- Front end of a keyless drill chuck; keeps the turning grip sleeve from coming off forward.
- Datum: chuck body's rear face, on its axis.
- Body nose: 19.56 mm in diameter from 46.7 mm to its flat end at 54.5 mm, which has a 0.5 mm chamfer round it. Behind it the body is 23 mm across.
- Plastic grip sleeve: ends at 49.6 mm, where it is 23.3 mm inside and 29.5 mm outside. It must turn freely.
- Three jaws come out through the front. Their backs lie within 12.64 mm at 54.5 mm and converge forward by 15° a side.
- Load: forcing the open chuck with 6 Nm pushes the sleeve forward with about 1.2 kN (6/(0.013 x 0.39), friction at thread and sleeve).
- Knocks against the work, chips, oily hands.
- 4,000 a year.

The cap has to hold by itself on a plain nose, so its 19.5 mm bore gives 0.06 mm of interference over 6.7 mm of length, between the bore's chamfer and the nose's. A 1 mm end wall stops it on the body's flat end and fixes its place. Whether the press fit holds the 1.2 kN is to be shown by a push-off test.

A 23 mm skirt reaches inside the sleeve with 0.15 mm of clearance a side. Ahead of it a 28.5 mm flange starts at 50 mm, 0.4 mm in front of the sleeve, and catches it. From there the outside tapers to 20.5 mm at the front, so the flange's edge is less likely to catch on the work.

The 13 mm hole clears the jaws' backs by about 0.2 mm a side, which leaves chips little room.

All surfaces are round, so the part is turned from 11SMnPb30 in two chuckings. Chrome plating protects it from rust and wear.

The part in CadQuery (millimetres):

```python
"""Nose cap."""

import cadquery as cq

EDGE = 0.3
CAP_D, CAP_FACE_D, CAP_HOLE, CAP_BASE, CAP_FACE = 28.5, 20.5, 13, 50, 55.5
CAP_SEAT = 19.5
CAP_SKIRT = 23
CAP_Z = 47
CAP_WALL = 1

BODY_L = CAP_FACE - CAP_WALL

# Corners (diameter, z) of the turned outlines
CAP_OUTSIDE = [
    (CAP_SKIRT - 2 * EDGE, CAP_Z),
    (CAP_SKIRT, CAP_Z + EDGE),
    (CAP_SKIRT, CAP_BASE),
    (CAP_D, CAP_BASE),
    (CAP_D, CAP_BASE + 0.6),
    (CAP_FACE_D, CAP_FACE),
]
CAP_INSIDE = [
    (CAP_SEAT + 2 * EDGE, CAP_Z),
    (CAP_SEAT, CAP_Z + EDGE),
    (CAP_SEAT, BODY_L),
    (CAP_HOLE, BODY_L),
    (CAP_HOLE, CAP_FACE),
]

# Half section, revolved about z
cap = (
    cq.Workplane("XZ")
    .polyline([(d / 2, z) for d, z in CAP_OUTSIDE + CAP_INSIDE[::-1]])
    .close()
    .revolve(360, (0, 0, 0), (0, 1, 0))
)

result = cap
```
